A 40 A transfer switch's contacts and drive stand on this deck, the front of its base. Datum: centre of the front face. *: also half a turn round.
- Tub behind, 292 x 102.4, meets it at z -9. Fixing points: x ±22, ±82, ±134 at y 44.5; ±66, ±134 at y -44.5.
- Two switches, fixed at (93.5, 30), (70.5, -30), (141, 30), (121, -30)*; each presses back with 4 x 18 = 72 N.
- Drive plate, fixed at x ±39, y 0 and 42; 4.5 N m. Microswitches behind it reach x ±35.1 and y 35.1.
- Screw heads of the switches and the drive, 2.4 high, stand back from z 0 at (70.5, 30), (93.5, -30), (121, 30), (141, -30)* and (±38.5, ±11.5).
- On the board in the tub: two supply modules, 45.7 x 25.4, at (±79, -9), forward to z -0.4; a relay that needs 23 x 12 at (-76, -28.5), forward to z -6; a signal terminal at the bottom edge, x -110. The deck closes the tub's 24.3 wide notch for it, from the rim back to z -11.7.
- Motor: x -39.4 to 45.6, y -47.1 to -15.1, back to z -25.
- Front cover's hooks, 6 wide: x ±44.3 to ±45.6, with barbs out to ±46.3, y -10 and 30.
- M4 panel screws: (53.5, 45.5), (110.5, -45.5)*.
- Eight 1.7 wires at 400 V enter at the top edge; keep them from control leads.
- A 20 x 5 plug passes back from the front beside a gear, radius 36 round the datum, z 8.5 to 16.5.
- 20,000 a year.

Mains wires lie against the deck, so it has to insulate. Flame-retardant, glass-filled polyamide does that, and one mould forms all the seats, forks and openings that would otherwise be machined 20,000 times a year.

The face is 2 thick. To keep it from bowing under the 72 N of each switch, 1.6 ribs stand 6.5 deep behind it. They also run to the four bosses of the drive plate, which pass on the handle's torque.

The motor sits in an 86.4 x 33.4 opening, 0.7 clear all round, and so uses the depth of the base. Ten screw bosses stand 1 past the rim and reach into the tub.

Forks with 1.6 slots grip the 1.7 wires against a pull from outside; how much they hold is to be tested. Two screens, 17.5 deep, part these wires from the control leads. A 23.2 x 7.4 duct passes the plug and ends at z 19, which is 2.5 beyond the gear, to keep the leads off its teeth.

CAD program (build123d, mm):

```python
"""Base deck."""

import math
from build123d import *

DRAFT = 0.5
SHUT_DRAFT = 3  # edges of an opening along which core and cavity shut on each other
WALL = 2
BLEND, ROOT = 0.8, 0.5  # radii of a moulding's inside corners, and at the foot of its ribs and bosses
PILOT = 2.3  # hole for a 2.9 thread-forming screw
CLEAR, HEAD_ROOM = 3.4, 6.4  # holes that clear the shank and the head of 2.9 and M3 screws
PAN_HEAD_D = 5.5
SCREW_BOSS_D = 6.4
BASE_W = 292
TUB_H = 100
DECK_H = 102.4
DECK_DEPTH = 9
DECK_LIP = 4.5  # end walls that stand proud of the deck
BASE_CORNER = 1
DECK_RIB_XS, DECK_RIB_YS, RIB_T, DECK_RIB_TOP = (53.5, 82, 104), (-24.5, 6.5), 1.6, 0.5 - DECK_DEPTH
HATCH_W, HATCH_TOP, HATCH_R = 71.2, 40, 8  # opening in the deck for the microswitches and their leads
OUTLET_W = 3
OUTLET_L = 6
SCREEN_START, SCREEN_END, SCREEN_FOOT = 17, TUB_H / 2 - WALL - 0.5, -19.5  # two walls part the sensing wires from the control leads
RELEASE_X, RELEASE_W = -9, 2  # notch in the deck's edge, from the middle of a pole block
FIXING_D, FIXING_X, FIXING_Y = 4.5, 28.5, 45.5  # for M4, a diagonal pair behind each switch
FIXING_TUBE_D = 8.2
TUB_SCREW_Y = 44.5
WELL_SOCKET = 1
GATE_ROOM = 0.6  # over what is left of a gate
NEUTRAL_GATE = (1.4, 6)
TIE_T, TIE_L = 0.6 * WALL, 4  # rib from a screw's boss to the deck's wall
TUB_SCREWS = [(side * x, up * TUB_SCREW_Y) for side in (-1, 1) for up, xs in ((1, (22, 82, 134)), (-1, (66, 134))) for x in xs]
POLE_PITCH = 23
BLOCK_X, BLOCK_W = 82, 71
NEUTRAL_W = 27
NEUTRAL_X = (BLOCK_W + NEUTRAL_W) / 2
TERMINAL_Y = 30
NEUTRAL_SCREW_X = 10
NEUTRAL_GATE_AT = ((NEUTRAL_GATE[0] - NEUTRAL_W) / 2, 15)  # on the back of the wall toward the three-pole block
HOOK_W = 6
BARB = 0.6
PLATE_SCREW_X, PLATE_SCREW_Y = 39, 42
PLATE_SCREWS = [(side * PLATE_SCREW_X, y) for y in (0, PLATE_SCREW_Y) for side in (-1, 1)]
PILLARS = [(x, y) for x in (-38.5, 38.5) for y in (-11.5, 11.5)]
MODULE = 1
PINION_TEETH = 18
WHEEL_TEETH = 70
MOTOR_ANGLE = -45
WHEEL_Z = 8.5
WHEEL_T = 8
CENTRE_W = 92.6
CENTRE_HOOK_YS = (-10, 30)
CENTRE_CATCH_W = 2.6
BOARD_T = 1.6
POWER_BOARD_Z = -23.5
POWER_BOARD_FACE = POWER_BOARD_Z + BOARD_T
SIGNAL_X = -110
SIGNAL_W = 22.3
SIGNAL_H = 8.5
SIGNAL_NOTCH_W = SIGNAL_W + 2
SIGNAL_LATCH_ROOM = 1.7
CONVERTERS = [(side * 79, -9) for side in (-1, 1)]  # a module on each supply
RELAY_AT, RELAY_ROOM, RELAY_TOP = (-76, -28.5), (23, 12), -6  # the deck's ribs clear the generator's relay
WIRE_D = 1.7
SLEEVED_PAIR_D = 2.5
WIRE_GRIP = 0.1  # a slot is so much narrower than the lead that is pressed into it
TRAP_L, TRAP_WALL, TRAP_DEPTH = 2.4, 1.4, 3  # a moulded fork that grips a lead; the depth counts to the lead's middle
SENSING_TRAP_Y, SENSING_TRAP_Z = 39.5, -4  # behind each outlet; it sets the size of the loop outside
DECK_TRAP = (WALL / 2 - PLATE_SCREW_X + SLEEVED_PAIR_D / 2, 18.5, -8.5)  # beside a screen, for the permit lead
DUCT_R, DUCT_ANGLE, DUCT_L, DUCT_W, DUCT_RELIEF = 42.6, 132, 23.2, 7.4, 0.7  # through the drive plate; it passes the harness's plug of 20 x 5
DUCT_WALL = 1.5
DUCT_TOP = WHEEL_Z + WHEEL_T + 2.5
SADDLE_W, SADDLE_T, SADDLE_TOP, TUNNEL_W = 3, 1.6, -7, 4.2  # moulded bridge for a 2.5 cable tie
SENSING_SADDLES, MOTOR_SADDLE = [(61, 33.5, 0), (88.5, 23, -90)], (-48, -19, 90)  # x, y and heading of the lead
HARNESS_TIE = (-6, PLATE_SCREW_Y, 0)  # a tunnel through the rib above the hatch
GEARBOX_L = 46
GEARBOX_W = 32
GEARBOX_END = 14.5
MOTOR_L = 31
MOTOR_TAG_L = 8
CONVERTER_L = 45.7
CONVERTER_W = 25.4


def polar(radius, angle):
    return radius * math.cos(math.radians(angle)), radius * math.sin(math.radians(angle))


MOTOR_AT = polar(MODULE * (PINION_TEETH + WHEEL_TEETH) / 2, MOTOR_ANGLE)
MOTOR_END = GEARBOX_END - GEARBOX_L - MOTOR_L
FIXINGS = [(side * BLOCK_X - up * FIXING_X, up * FIXING_Y) for side in (-1, 1) for up in (-1, 1)]
WIRE_XS = (BLOCK_X - BLOCK_W / 2 + 1, BLOCK_X - POLE_PITCH / 2, BLOCK_X + POLE_PITCH / 2, BLOCK_X + BLOCK_W / 2)
SADDLES = [MOTOR_SADDLE, *[(side * x, y, heading) for side in (-1, 1) for x, y, heading in SENSING_SADDLES]]
CUT = Mode.SUBTRACT
SIDES = (-1, 1)
MIDDLE = [(0, 0)]


def stand(outline, places, start, end, mode, draft, edge=0, blend=0, root=0):
    """An outline of the XY plane, extruded at each place from start to end, forward or backward.

    Edge rounds its far edges, blend its sides' edges with them, and root flares its foot.
    """
    with BuildPart(mode=Mode.PRIVATE) as feature:
        extrude(outline, amount=abs(end - start), taper=draft)
        if edge:
            fillet(feature.edges().group_by(Axis.Z)[-1], edge)
        if blend:
            fillet(feature.edges() - feature.edges().group_by(Axis.Z)[0], blend)
        if root:
            size = outline.bounding_box().size
            Box(size.X + 4 * root, size.Y + 4 * root, root, align=(Align.CENTER, Align.CENTER, Align.MAX))
            fillet(feature.faces().filter_by(Plane.XY).sort_by(Axis.Z)[1].inner_wires().edges(), root)
            split(bisect_by=Plane.XY)
    add([Location((x, y, start), (0 if end > start else 180, 0, 0)) * feature.part for x, y in places], mode=mode)


def pad(places, width, height, start, end, mode=Mode.ADD, draft=DRAFT, corner=0, **radii):
    """A rectangle at each place, extruded along Z."""
    with BuildSketch() as outline:
        if corner:
            RectangleRounded(width, height, corner)
        else:
            Rectangle(width, height)
    stand(outline.sketch, places, start, end, mode, draft, **radii)


def pocket(places, width, height, start, end, radius=BLEND, draft=DRAFT):
    """A moulded hollow, with round corners."""
    pad(places, width, height, start, end, CUT, draft, blend=radius)


def boss(places, diameter, start, end, mode=Mode.ADD, draft=DRAFT, **radii):
    """A circle at each place, extruded along Z."""
    with BuildSketch() as outline:
        Circle(diameter / 2)
    stand(outline.sketch, places, start, end, mode, draft, **radii)


def bore(places, diameter, start, end):
    boss(places, diameter, start, end, CUT, 0)


def window(places, width, height, start, end, corner=0):
    pad(places, width, height, start, end, CUT, 0, corner)


def tongue(places, width, thickness, start, end):
    """Fills a notch in a wall that runs along X; its edges lean as the notch's do."""
    with BuildPart(mode=Mode.PRIVATE) as feature:
        pad(MIDDLE, width, 2 * thickness, start, end, draft=SHUT_DRAFT)
        pad(MIDDLE, 2 * width, thickness, start, end, Mode.INTERSECT)
    add([Pos(x, y) * feature.part for x, y in places])


def gate_pocket(places, gate, face):
    """Takes what is left of the gate of a moulding that stands on this face."""
    pad(places, *[size + GATE_ROOM for size in gate], face, face - GATE_ROOM, CUT, corner=ROOT)


def wire_trap(places, diameter, foot, seat, along_x=False):
    """A fork that stands on the face at foot, and grips a lead with its middle at seat."""
    out, slot_w, order = math.copysign(1, seat - foot), diameter - WIRE_GRIP, -1 if along_x else 1
    pad(places, *(slot_w + 2 * TRAP_WALL, TRAP_L)[::order], foot, seat + out * TRAP_DEPTH, corner=ROOT)
    pad(places, *(slot_w, 2 * TRAP_L)[::order], seat + out * TRAP_DEPTH, seat - out * diameter / 2, CUT, edge=ROOT)


def headed(places):
    """Locations from x, y and a heading."""
    return [Location((x, y), heading) for x, y, heading in places]


def opposite(x, y):
    return [(x, y), (-x, -y)]


def wire_outlets(mode):
    pad([(side * x, DECK_H / 2) for side in SIDES for x in WIRE_XS], OUTLET_W, 2 * OUTLET_L + 1, -DECK_DEPTH, 0, mode, SHUT_DRAFT)


def duct_outline(margin=0, outward=0):
    """The bore of the leads' duct, which lies along the wheel's rim, with a margin all round."""
    with BuildSketch() as outline:
        with Locations(polar(DUCT_R + outward, DUCT_ANGLE)):
            SlotOverall(DUCT_L + 2 * margin, DUCT_W + 2 * margin, rotation=DUCT_ANGLE - 90)
    return outline.sketch


def duct_bore(mode):
    """Its rear mouth is rounded, where the leads turn out of it, and the ribs beside the mouth are relieved for the plugs."""
    with BuildPart(mode=Mode.PRIVATE) as passage:
        for margin, start, end, root in ((0, -WALL, DUCT_TOP, ROOT), (DUCT_RELIEF, SCREEN_FOOT, -WALL, 0)):
            with BuildSketch() as outline:
                SlotOverall(DUCT_L + 2 * margin, DUCT_W + 2 * margin)
            stand(outline.sketch, MIDDLE, start, end, Mode.ADD, DRAFT, root=root)
    add(Location(polar(DUCT_R, DUCT_ANGLE), DUCT_ANGLE - 90) * passage.part, mode=mode)


def tie_tunnels(mode):
    """Each is cored through the deck's face, under a switch or the drive plate."""
    for places, top in ((SADDLES, SADDLE_TOP), ([HARNESS_TIE], DECK_RIB_TOP)):
        with BuildPart(mode=Mode.PRIVATE) as tunnel:
            pad(MIDDLE, TUNNEL_W, SADDLE_W + RIB_T, 0, top + SADDLE_T, draft=SHUT_DRAFT)
        add([place * tunnel.part for place in headed(places)], mode=mode)


rim, rib_top, inner, end = -DECK_DEPTH, DECK_RIB_TOP, DECK_RIB_XS[0], BASE_W / 2 - 1
seat_w = 2 * (BLOCK_X + NEUTRAL_X) + NEUTRAL_W + 0.3
through, closing = [[(side * (BLOCK_X + x0 + x), side * y) for side in SIDES for x0, reach in ((0, POLE_PITCH / 2), (NEUTRAL_X, NEUTRAL_SCREW_X))
                     for x, y in opposite(way * reach, TERMINAL_Y)] for way in (1, -1)]
motor_start, motor_end = MOTOR_AT[0] + MOTOR_END - MOTOR_TAG_L, MOTOR_AT[0] + GEARBOX_END
with BuildPart() as saddle:
    pad(MIDDLE, TUNNEL_W + 2 * TRAP_WALL, SADDLE_W, -WALL, SADDLE_TOP, blend=ROOT)
with BuildPart() as duct:
    stand(duct_outline(DUCT_WALL), MIDDLE, -WALL, DUCT_TOP, Mode.ADD, DRAFT)
    stand(duct_outline(DUCT_WALL, outward=DUCT_W / 2), MIDDLE, -WALL, 0, Mode.ADD, 0)  # fills the hatch's corner
with BuildPart() as deck:
    pad(MIDDLE, BASE_W, DECK_H, rim, DECK_LIP, corner=BASE_CORNER, edge=ROOT)
    pad(MIDDLE, seat_w, DECK_H + 2, DECK_LIP, 0, CUT)
    pocket(MIDDLE, BASE_W - 2 * WALL, DECK_H - 2 * WALL, rim, -WALL)
    # Ribs that take the contacts' load off the pole blocks, and the drive's torque off its plate
    pad([(side * x, 0) for side in SIDES for x in DECK_RIB_XS], RIB_T, DECK_H - WALL, -WALL, rib_top, root=ROOT)
    pad([(side * (inner + end) / 2, y) for side in SIDES for y in DECK_RIB_YS], end - inner, RIB_T, -WALL, rib_top, root=ROOT)
    pad([(side * PLATE_SCREW_X, (DECK_H - WALL) / 4) for side in SIDES], RIB_T, (DECK_H - WALL) / 2, -WALL, rib_top, root=ROOT)
    pad([(side * (PLATE_SCREW_X + inner) / 2, y) for side in SIDES for y in (0, PLATE_SCREW_Y / 2)], inner - PLATE_SCREW_X, RIB_T, -WALL, rib_top, root=ROOT)
    pad([(0, PLATE_SCREW_Y)], 2 * PLATE_SCREW_X, RIB_T, -WALL, rib_top, root=ROOT)
    pad([(side * PLATE_SCREW_X, (SCREEN_START + SCREEN_END) / 2) for side in SIDES], WALL, SCREEN_END - SCREEN_START, -WALL, SCREEN_FOOT)  # screens of the sensing wires
    pad([(x, math.copysign((DECK_H - WALL - TIE_L) / 2, y)) for x, y in TUB_SCREWS if abs(x) not in DECK_RIB_XS], TIE_T, TIE_L, -WALL, rib_top)
    boss(FIXINGS, FIXING_TUBE_D, -WALL, rim, root=ROOT)
    boss(FIXINGS, FIXING_D + 0.2, rim, 0, CUT)
    boss(TUB_SCREWS, SCREW_BOSS_D, -WALL, rim - WELL_SOCKET)  # they locate in the tub's wells
    boss(PLATE_SCREWS, SCREW_BOSS_D, -WALL, rim)
    bore(TUB_SCREWS, PILOT, rim - WELL_SOCKET, -0.7 * WALL)
    bore(PLATE_SCREWS, PILOT, rim, 0)
    bore(through, CLEAR, -WALL, 0)  # screws of the pole blocks
    bore(through, PAN_HEAD_D + 0.2, rim, -WALL)
    bore(closing + PILLARS, HEAD_ROOM, -WALL - BLEND, 0)
    window([(x, y - HEAD_ROOM / 2) for x, y in PILLARS if y < 0], HEAD_ROOM, HEAD_ROOM, -WALL - BLEND, 0)
    window([((motor_start + motor_end) / 2, MOTOR_AT[1])], motor_end - motor_start + 1.4, GEARBOX_W + 1.4, -WALL, 0, corner=3)
    pad(CONVERTERS, CONVERTER_L + 1.5, CONVERTER_W + 1.5, rim, 0, CUT, corner=1.5)
    pad([RELAY_AT], *RELAY_ROOM, rim, RELAY_TOP, CUT)
    window([(0, (HATCH_TOP + MOTOR_AT[1]) / 2)], HATCH_W, HATCH_TOP - MOTOR_AT[1], -WALL, 0, corner=HATCH_R)
    window([(side * ((CENTRE_W - CENTRE_CATCH_W) / 2 - BARB), y) for side in SIDES for y in CENTRE_HOOK_YS], CENTRE_CATCH_W, HOOK_W + 0.3, -WALL, 0)
    gate_pocket(opposite(BLOCK_X + NEUTRAL_X + NEUTRAL_GATE_AT[0], NEUTRAL_GATE_AT[1]), NEUTRAL_GATE, 0)
    # Tongue that closes the tub's notch above the signal terminal
    tongue([(SIGNAL_X, (WALL - DECK_H) / 2)], SIGNAL_NOTCH_W - 0.4, WALL - 0.2, rim, POWER_BOARD_FACE + SIGNAL_H + SIGNAL_LATCH_ROOM)
    # Duct to the front, saddles for cable ties, and forks that grip the sensing wires and the permit lead
    add([duct.part, *[place * saddle.part for place in headed(SADDLES)]])
    pad([DECK_TRAP[:2]], SLEEVED_PAIR_D + 2 * WALL, TRAP_L + WALL, -WALL, 0, corner=ROOT)
    duct_bore(CUT)
    tie_tunnels(CUT)
    wire_trap([(side * x, SENSING_TRAP_Y) for side in SIDES for x in WIRE_XS], WIRE_D, -WALL, SENSING_TRAP_Z)
    wire_trap([DECK_TRAP[:2]], SLEEVED_PAIR_D, -WALL, DECK_TRAP[2])
    # Outlets of the sensing wires, and a release notch beside each switch
    wire_outlets(CUT)
    window([(side * BLOCK_X + RELEASE_X, DECK_H / 2) for side in SIDES], RELEASE_W, WALL, 0, -WALL)

result = deck.part
```
